Four axes of a robot find their home with a slot photo sensor, and each carriage needs something to break the beam. One piece should serve all four; that makes 1,200 a year.

Take x = 0 in the middle of the sensor's slot and y = 0 on the carriage's end face. The face has M3 threads at x = −7 and −14. At the end of travel the sensor's middle is at y = 12, and its body is 6 mm thick along y. After a power cut the carriage can run on by 5 mm, and nothing may touch the sensor then. The beam should break about 5 mm before the end of travel.

The slot is 5 mm wide and reaches from 12 to 21 mm above the sensor's base. The row of threads lies 17.2 mm above that base on three axes and 20 mm on the fourth. Speeds reach 0.8 m/s.

A small angle does this: a foot on the carriage and a blade that runs into the slot. I cut it by laser from 1 mm 304 and fold it once. Stainless needs no coating, which would only thicken the blade.

The blade stands 17 mm out from the carriage. The sensor's middle is 12 mm away at the end of travel, so the beam breaks 5 mm earlier. A 1 mm blade has 2 mm of air on each side in the 5 mm slot.

The thin foot matters for the overrun. Between carriage and sensor body there are 12 − 3 = 9 mm. The foot takes 1 mm and an M3 button head 1.65 mm, so 6.35 mm are left for a 5 mm overrun.

The blade is 8 mm wide. It covers heights from 13.2 to 21.2 mm on three axes and from 16 mm upwards on the fourth, and clears the slot's bottom on all of them.

CAD program (build123d, mm):

```python
"""Home flag. z = 0 is the row of its screws; the blade lies about x = 0."""

import math
from build123d import *

CLEARANCE = {3: 3.4, 4: 4.5, 5: 5.5, 6: 6.6, 8: 9}
FLAG_L = 17
FLAG_PITCH = 7
FLAG_T = 1
FLAG_HOLES = (-7, -7 - FLAG_PITCH)  # from the blade
CUT = Mode.SUBTRACT


def point(axis, along, spot=(0, 0)):
    u, v = spot
    return Vector({"x": (along, u, v), "y": (u, along, v), "z": (u, v, along)}[axis])


def outline(corners):
    """A sketch through corners (u, v) or (u, v, radius)."""
    with BuildSketch() as sketch:
        Polygon(*[c[:2] for c in corners], align=None)
        for radius in sorted({c[2] for c in corners if len(c) > 2 and c[2]}):
            marked = [Vector(*c[:2]) for c in corners if c[2:] == (radius,)]
            fillet([v for v in sketch.vertices() if any((Vector(v) - m).length < 1e-6 for m in marked)], radius)
    return sketch.sketch


def prism(axis, a, b, *outlines, mode=Mode.ADD):
    plane = {"x": Plane.YZ, "y": Plane.XZ, "z": Plane.XY}[axis]
    faces = [Location(point(axis, a)) * (plane * outline(corners).face()) for corners in outlines]
    extrude(faces, abs(b - a), dir=point(axis, math.copysign(1, b - a)), mode=mode)


def mouths(axis, a, b, spots):
    return Locations(*[Plane(point(axis, a, s), z_dir=point(axis, b - a)) for s in spots])


def rod(axis, a, b, d, spots=((0, 0),), mode=Mode.ADD):
    with mouths(axis, a, b, spots):
        Cylinder(d / 2, abs(b - a), align=(Align.CENTER, Align.CENTER, Align.MIN), mode=mode)


def drill(axis, a, b, d, spots=((0, 0),)):
    rod(axis, a, b, d, spots, CUT)


def folded(path, t):
    """The section of a sheet that lies left of the path, bent with an inside radius of one thickness."""
    points = [Vector(*p) for p in path]
    ways = [(b - a).normalized() for a, b in zip(points, points[1:])]
    near, far = [], []
    for k, p in enumerate(points):
        before, after = ways[max(k - 1, 0)], ways[min(k, len(ways) - 1)]
        q = p + Vector(-before.Y - after.Y, before.X + after.X) * (t / (1 + before.dot(after)))
        turn = round(before.cross(after).Z, 6)
        near.append((p.X, p.Y, 2 * t if turn > 0 else t if turn else 0))
        far.append((q.X, q.Y, t if turn > 0 else 2 * t if turn else 0))
    return near + far[::-1]


with BuildPart() as flag:
    prism("z", -4, 4, folded([(FLAG_HOLES[1] - 4, 0), (FLAG_T / 2, 0), (FLAG_T / 2, FLAG_L)], FLAG_T))
    drill("y", 0, FLAG_T, CLEARANCE[3], [(x, 0) for x in FLAG_HOLES])

result = flag.part
```
